- Closes a robot's front frame wall and carries its controls, camera and cooling fans.
- Datum: middle line and floor, seen from the front.
- Wall behind: M5 threads at ±135 mm (heights 140 and 400) and ±90 mm (252). Openings: 208 mm wide from 45 to 224 mm, and 200 mm wide from 262 to 426 mm.
- Room: ±160 mm, heights 33 to 447.
- A battery, 152 mm wide, slides through at 45 to 215 mm. Its door is held by M5 screws at ±93 mm, heights 135 and 215.
- Cover feet: M4 screws at ±97 mm, height 78.
- To carry: stop button (40 mm head) and key switch, both for 22.5 mm holes; a 16 mm socket; a camera 124 x 29 mm, M4 at 95 mm; two 60 mm fans behind.
- Air: 20 m³/h. Someone will hit the stop button hard.
- 40 a year.

All the devices have to share the upper opening, where nothing backs the panel. Steel is three times as stiff as aluminium at the same thickness, so I use 2 mm DC01 against blows on the stop button. It is laser-cut, 290 x 411 mm, and powder-coated.

The devices stack by height. The fans sit side by side at 296 mm, the camera above them at 341, and the controls at about 380. The stop button is on the left, the key switch on the right and the socket between them, so a hand that goes for the button keeps clear of the key. The socket's hole is cut at 16.4 mm. At 16 mm, the size of its M16 thread, the socket wouldn't go in, because 0.06 to 0.1 mm of powder on the hole's edge takes 0.12 to 0.2 mm off. At 16.4 mm, 16.2 to 16.28 mm stay open, and the socket's 20 mm head covers the edge.

Each fan breathes through seven slots of 4.5 mm, too narrow for a finger. Together they open about 2,800 mm², so 20 m³/h pass at 2 m/s.

The battery's opening is 160 x 179 mm, 4 mm wider than the pack on each side. Door and cover feet are removed in service, so their screws go into clinch nuts, four M5 and two M4, instead of threads in thin sheet.

CAD program (CadQuery, mm):

```python
"""Front bay panel. Drawn with its outer face toward -x, so +y is on the left as seen from the front."""

import cadquery as cq

CLEAR = {3: 3.4, 4: 4.5, 5: 5.5, 6: 6.6, 8: 9, 10: 11}


def four(x, y, about=(0, 0)):
    return [(about[0] + i * x, about[1] + j * y) for j in (-1, 1) for i in (-1, 1)]


def moved(points, by):
    return [(x + by[0], y + by[1]) for x, y in points]


SKIRT_Z = 35
FOOT_SCREW = (97, 78)
SKIRT_FEET = [(s * FOOT_SCREW[0], FOOT_SCREW[1]) for s in (-1, 1)]
SOCKET_D = 16
SOCKET_HOLE = SOCKET_D + 0.4  # the M16 thread still passes when the edge is powder-coated
FASCIA_SCREW = 47.5  # half the pitch of the camera's M4 holes
WALL = 5
FLOOR_Z = 40
FRAME_X = 420
TOP_Z = 455
TOP_T = 8
TOP_UNDER = TOP_Z - TOP_T
CLINCH_HOLE = {3: 4.25, 4: 5.45, 5: 6.45, 6: 8.75}
BAY_X, BAY_T, BAY_PANEL_Y = FRAME_X + WALL, 2, 145
BAY_FACE = BAY_X + BAY_T
BAY_SCREWS = [(y, z) for y in (-135, 135) for z in (140, 400)] + [(-90, 252), (90, 252)]
BATTERY = (600, 152, 170)
BATTERY_Z = FLOOR_Z + WALL
DOOR_SCREWS = four(93, 40, (0, 175))
FANS, FAN_SCREWS = [(-40, 296), (40, 296)], four(25, 25)  # y, z on the front bay panel
FRONT_CAMERA_AT = (0, 341)
RELEASE_AT = (-50, 385)
RESCUE_AT = (-10, 385)
STOP_AT, BUTTON_HOLE = (50, 378), 22.5


def rounded(u, v, r):
    """A plate of the panel's thickness between pairs of y and z coordinates, with round corners."""
    return (
        cq.Workplane("YZ", origin=(-BAY_FACE, 0, 0))
        .moveTo((u[0] + u[1]) / 2, (v[0] + v[1]) / 2)
        .rect(u[1] - u[0], v[1] - v[0])
        .extrude(BAY_T)
        .edges("|X")
        .fillet(r)
    )


battery_opening = rounded(
    (-BATTERY[1] / 2 - 4, BATTERY[1] / 2 + 4),
    (BATTERY_Z - 2, BATTERY_Z + BATTERY[2] + 7),
    3,
)
camera_screws = moved([(-FASCIA_SCREW, 0), (FASCIA_SCREW, 0)], FRONT_CAMERA_AT)
fan_screws = [p for fan in FANS for p in moved(FAN_SCREWS[::3], fan)]

panel = (
    rounded((-BAY_PANEL_Y, BAY_PANEL_Y), (SKIRT_Z, TOP_UNDER - 1), 6)
    .cut(battery_opening)
    .pushPoints(BAY_SCREWS).circle(CLEAR[5] / 2).cutBlind(BAY_T)
    .pushPoints(SKIRT_FEET).circle(CLINCH_HOLE[4] / 2).cutBlind(BAY_T)
    .pushPoints(DOOR_SCREWS).circle(CLINCH_HOLE[5] / 2).cutBlind(BAY_T)
    .pushPoints([STOP_AT, RELEASE_AT]).circle(BUTTON_HOLE / 2).cutBlind(BAY_T)
    .pushPoints([RESCUE_AT]).circle(SOCKET_HOLE / 2).cutBlind(BAY_T)
    .pushPoints([FRONT_CAMERA_AT]).circle(14 / 2).cutBlind(BAY_T)
    .pushPoints(camera_screws + fan_screws).circle(CLEAR[4] / 2).cutBlind(BAY_T)
)
for rise, length in ((-21, 32), (-14, 46), (-7, 54), (0, 56), (7, 54), (14, 46), (21, 32)):
    panel = panel.pushPoints(moved(FANS, (0, rise))).slot2D(length, 4.5).cutBlind(BAY_T)

result = panel
```
